A pool robot is lifted by a hollow loop handle with 3 mm walls, about 28 mm wide and open underneath, and this part closes that underside so that a wet hand can grip it. Measured from the middle of the bar's open underside, the legs run about 70 mm back, 65 mm down and 97 mm out to each side, where they meet the shell; the handle offers four bosses for 2.9 mm screws driven from below, two at 2 mm back, 40 mm to each side and 1 mm up, and two at 40 mm back, 87 mm to each side and 27 mm down. The hand pulls with 190 N, forward and up at 45° as the robot hangs from it, the handle must let most of its air out as the robot sinks, it lives in chlorinated water and sun, and 30,000 are needed a year.

The hand's 190 N should press the liner into the handle and not pull on the screws. The liner is therefore a trough whose towers stand on the handle's bosses, and whose rim lies 0.2 mm under the handle's edges and meets them as it gives under the pull. The screws stand upright, so that about 134 N press the liner on and 134 N push it forward; even without friction or help from the rim, that is only 34 N of shear on each of the four screws. It is up to 7.5 mm deep with a rounded underside, which gives the fingers a smooth curve.

I mould it in ASA, which stands sun and chlorine. The wall is 2.4 mm at the sides. Underneath it is a little over 3 mm in the bar, and thins to about 1.8 mm where the legs are steepest, which ASA still fills well. Four hollow towers reach up to the handle's bosses. Their bores take the screw heads deep inside, with 2 mm of plastic under each head, and they widen downward so that the mould's pins draw out.

The rim is highest on the bar's inner edge in the middle. A notch 12 mm wide lets the air out there, and only what lies above it in the bar stays. The ends are cut along the shell's seam with 0.2 mm of play.

CAD program (CadQuery, mm):

```python
"""Handle liner, where it sits in the robot: x points forward, y to the left, z up from the floor.
The middle of the bar's open underside is at (198, 0, 261)."""

import math
import cadquery as cq

GAP = 0.2  # play in seams
SEAM = [(-260, 153), (-190, 156), (-124, 160), (-27, 168), (48, 177), (110, 191), (145, 199), (165, 204), (190, 206), (260, 206)]
HANDLE = [(-45, 113, 166, -45, 93, 166, 207, 5, 0), (-15, 116, 169, -15, 95, 169, 211, 5, 0), (20, 117, 173, 20, 94, 173, 215, 4, 1),
          (55, 118, 178, 54, 92, 178, 222, 5, 3), (88, 116, 186, 85, 89, 182, 229, 5, 5), (119, 113, 191, 110, 86, 187, 238, 5, 7),
          (147, 106, 201, 131, 82, 210, 248, 5, 8), (167, 98, 224, 149, 76, 237, 260, 5, 8), (190, 85, 242, 166, 66, 253, 272, 5, 8),
          (206, 64, 252, 179, 51, 261, 281, 5, 10), (211, 34, 256, 183, 28, 264, 285, 5, 12), (212, 0, 257, 184, 0, 265, 286, 5, 12)]
LINER_DEEP = 7.5
SMALL_HOLE = 3.2
SMALL_BOSS = 6
AIR_NOTCH = 6
LINER_STATIONS = (21, 29)


def slope(degrees):
    return math.tan(math.radians(degrees))


def between(rows, steps):
    """Rows of sizes with further rows between them, on smooth curves."""
    padded = [[2 * a - b for a, b in zip(rows[0], rows[1])], *rows, [2 * a - b for a, b in zip(rows[-1], rows[-2])]]
    blend = lambda a, b, c, d, t: b + t * (c - a + t * (2 * a - 5 * b + 4 * c - d + t * (3 * (b - c) + d - a))) / 2
    return [[blend(*v, i / steps) for v in zip(*padded[k:k + 4])] for k in range(len(rows) - 1) for i in range(steps)] + [list(rows[-1])]


def spline(points):
    """A cubic spline with these seven control points."""
    a, b, c, d, e, f, g = points
    knots = [
        a,
        (b * 3 + c * 7 + d * 2) * (1 / 12),
        (c + d * 4 + e) * (1 / 6),
        (d * 2 + e * 7 + f * 3) * (1 / 12),
        g,
    ]
    return cq.Edge.makeSpline(knots, tangents=[(b - a) * 3, (g - f) * 3], parameters=[0, 1, 2, 3, 4], scale=False)


def under_seam(lift=0.0):
    return (
        cq.Workplane("XZ")
        .spline([(x, z + lift) for x, z in SEAM])
        .lineTo(SEAM[-1][0], -40)
        .lineTo(SEAM[0][0], -40)
        .close()
        .extrude(230, both=True)
    )


def stations(first=0):
    """Cuts through the handle from its left root to its right: a point maker (across from the outer edge, z), width and heights."""
    rows = HANDLE + [(r[0], -r[1], r[2], r[3], -r[4], *r[5:]) for r in HANDLE[-2::-1]]
    rows = between(rows, 3)
    for xo, yo, z_out, xi, yi, z_in, top, *_ in rows[first:len(rows) - first]:
        across = cq.Vector(xi - xo, yi - yo, 0)
        yield (lambda s, z, o=cq.Vector(xo, yo, 0), u=across.normalized(): o + u * s + cq.Vector(0, 0, z)), across.Length, z_out, z_in, top


def liner_trough(depth=0.0, over=0.0):
    """The rounded underside of the handle, depth inside its surface, open by over above its rim."""
    wires = []
    for at, wide, z_out, z_in, _ in stations(14):
        rim = lambda s, down: at(s, z_out + (z_in - z_out) * s / wide - GAP - down)
        low, a, b = LINER_DEEP - depth * 1.4, depth, wide - depth
        points = [rim(a, -over), rim(a + 0.3, low / 2), rim(a + 2, low), rim(wide / 2, low), rim(b - 2, low), rim(b - 0.3, low / 2), rim(b, -over)]
        wires.append(cq.Wire.assembleEdges([spline(points), cq.Edge.makeLine(points[-1], points[0])]))
    return cq.Solid.makeLoft(wires)


def post(x, y, z0, z1, d, draft=0.0):
    """An upright pin or hole of diameter d at z0, which narrows by the draft toward z1."""
    start, way, length = cq.Vector(x, y, z0), cq.Vector(0, 0, z1 - z0), abs(z1 - z0)
    if draft:
        return cq.Solid.makeCone(d / 2, d / 2 - length * slope(draft), length, start, way)
    return cq.Solid.makeCylinder(d / 2, length, start, way)


def liner_screws():
    """Where the liner's towers meet the handle's bosses."""
    cuts = list(stations())
    spots = [(at(wide / 2, 0), (z_out + z_in) / 2, top) for at, wide, z_out, z_in, top in (cuts[k] for k in LINER_STATIONS)]
    return [(round(p.x), s * round(p.y), round(max(z + 3, top - 28))) for p, z, top in spots for s in (1, -1)]


def liner_notch():
    """In the liner's rim, at its highest point."""
    x, y, z = HANDLE[-1][3:6]
    height = 6.4
    grow = height * slope(3)
    return (
        cq.Workplane("XY", origin=(x + 1, y, z - 3.4))
        .rect(8, 2 * AIR_NOTCH)
        .workplane(offset=height)
        .rect(8 + 2 * grow, 2 * (AIR_NOTCH + grow))
        .loft(ruled=True)
    )


liner = cq.Workplane(obj=liner_trough()).cut(cq.Workplane(obj=liner_trough(2.4, 1)))

above_liner = cq.Workplane(obj=liner_trough(1.2, 30))
for x, y, z in liner_screws():
    tower = cq.Workplane(obj=post(x, y, z, z - 45, SMALL_BOSS + 4, -0.7))
    liner = liner.union(tower.intersect(above_liner))

liner = liner.cut(under_seam(GAP)).cut(liner_notch())
for x, y, z in liner_screws():
    liner = liner.cut(cq.Workplane(obj=post(x, y, z - 2, 190, SMALL_BOSS + 0.2, -0.7)))
    liner = liner.cut(cq.Workplane(obj=post(x, y, z + 1, z - 3, SMALL_HOLE)))

result = liner
```
